- The job: tie the inner ends of six arm ribs together at the bottom of a survey drone's body, and cool its power electronics.
- Datum: the drone's centre axis; bearings from the x axis.
- Six ribs stand on it at every 60° from bearing 0, each with two M5 bolts at radii 80 and 110 mm. At full thrust each pulls outward with about 790 N.
- It lies on a flat plastic floor 236.9 mm across, and shares its holes: four M4 on a 100 mm square, whose screw heads carry 180 N of payload; four M3 at (±39, ±22.5); M12 fittings at (0, −61) and (0, −103); an 8 mm hole at (0, 61).
- Four flanged power modules lie flat on it, on eight M3 studs: (±22.5, 108); radius 100 with 24.5 either side of bearing 30; and, along bearing 210, 67 and 112 out, 8 either side. One loses 5 W.
- Dry, inside the body. 200 needed yearly.

Six equal pulls in one plane call for a flat disc, and the modules want metal that conducts heat. I laser-cut it from 1.5 mm 6061-T6; the eight stud holes are then drilled in a jig, because press-in studs need an accurate hole.

The disc is 236 mm across, which just fits the flat floor. The pulls balance as a hoop force of about 790 N midway between ribs, and 790 x sin 60° = 684 N under them. The weakest radial section lies under a rib. There a 24 mm window, a 14 mm slot and two 5.5 mm holes leave 88 − 49 = 39 mm, or 58 mm². That is 12 MPa on average, so 1.5 mm is ample and the cut-outs can save mass.

These are a 60 mm hole in the middle, two windows beside it, and a slot of 14 x 30 mm between each rib's two bolts. All of them keep clear of the modules, so that their heat spreads.

CAD program (build123d, mm):

```python
"""Floor frame."""

import math
from build123d import *

def sind(angle):
    return math.sin(math.radians(angle))


def cosd(angle):
    return math.cos(math.radians(angle))


def polar(radius, angle, z=0):
    return (radius * cosd(angle), radius * sind(angle), z)


def corners(x, y):
    return [(x, y), (-x, y), (-x, -y), (x, -y)]


CUT = Mode.SUBTRACT
M3_CLEAR, M4_CLEAR, M5_CLEAR = 3.4, 4.5, 5.5
ARMS = 6
BEARINGS = [360 / ARMS * k for k in range(ARMS)]
BETWEEN = [bearing + 180 / ARMS for bearing in BEARINGS]
SHEET_T = 1.5
FRAME_R = 118
FRAME_WINDOW = 60
RIB_BOLTS, RIB_SLOT = [80, 110], (14, 30)
PAYLOAD_HOLES = corners(50, 50)
VENT_AT, PAYLOAD_SOCKET_AT, GROMMET_AT = (0, -61), (0, -103), (0, 61)
PANEL_FITTINGS = [VENT_AT, PAYLOAD_SOCKET_AT]
PANEL_HOLE, GROMMET_HOLE = 12.2, 8
BOARD_HOLES = corners(39, 22.5)
POWER_BOX = (44, 38, 18)
BAY_IN = 81
SUPPLY_5V_AT, SUPPLY_12V_AT = [(89.5, -8), (89.5, 8)], (0, 108)
REGULATOR_STUDS, POWER_STUDS = [(22.5, 0), (-22.5, 0)], [(-3, 24.5), (-3, -24.5)]
STUD_D = 3
FLOOR_BOLTS = [polar(radius, bearing)[:2] for bearing in BEARINGS for radius in RIB_BOLTS]  # the landing gear's brackets hang on the bolts of four ribs
BELLY_HOLES = {M5_CLEAR: FLOOR_BOLTS, M4_CLEAR: PAYLOAD_HOLES, M3_CLEAR: BOARD_HOLES, PANEL_HOLE: PANEL_FITTINGS, GROMMET_HOLE: [GROMMET_AT]}
POWER_BAY, RADIO_BAY, SUPPLY_BAY, RECEIVER_BAY = (Rot(0, 0, b) for b in BETWEEN if b % 180 != 90)
POWER_SEAT = POWER_BAY * Pos(BAY_IN + POWER_BOX[0] / 2, 0)
REGULATOR_SEATS = [*[SUPPLY_BAY * Pos(*at) for at in SUPPLY_5V_AT], Pos(*SUPPLY_12V_AT)]
STUD_HOLES = [tuple((place * Pos(*at)).position)[:2] for place, studs in ((POWER_SEAT, POWER_STUDS), *[(one, REGULATOR_STUDS) for one in REGULATOR_SEATS]) for at in studs]

with BuildPart() as frame:
    with BuildSketch():
        Circle(FRAME_R)
        Circle(FRAME_WINDOW / 2, mode=CUT)
        with PolarLocations(sum(RIB_BOLTS) / 2, ARMS):
            RectangleRounded(*RIB_SLOT, 5, mode=CUT)
        with PolarLocations(50, 2):
            RectangleRounded(24, 26, 6, mode=CUT)
        for d, points in (*BELLY_HOLES.items(), (STUD_D, STUD_HOLES)):
            with Locations(*points):
                Circle(d / 2, mode=CUT)
    extrude(amount=SHEET_T)

result = frame.part
```
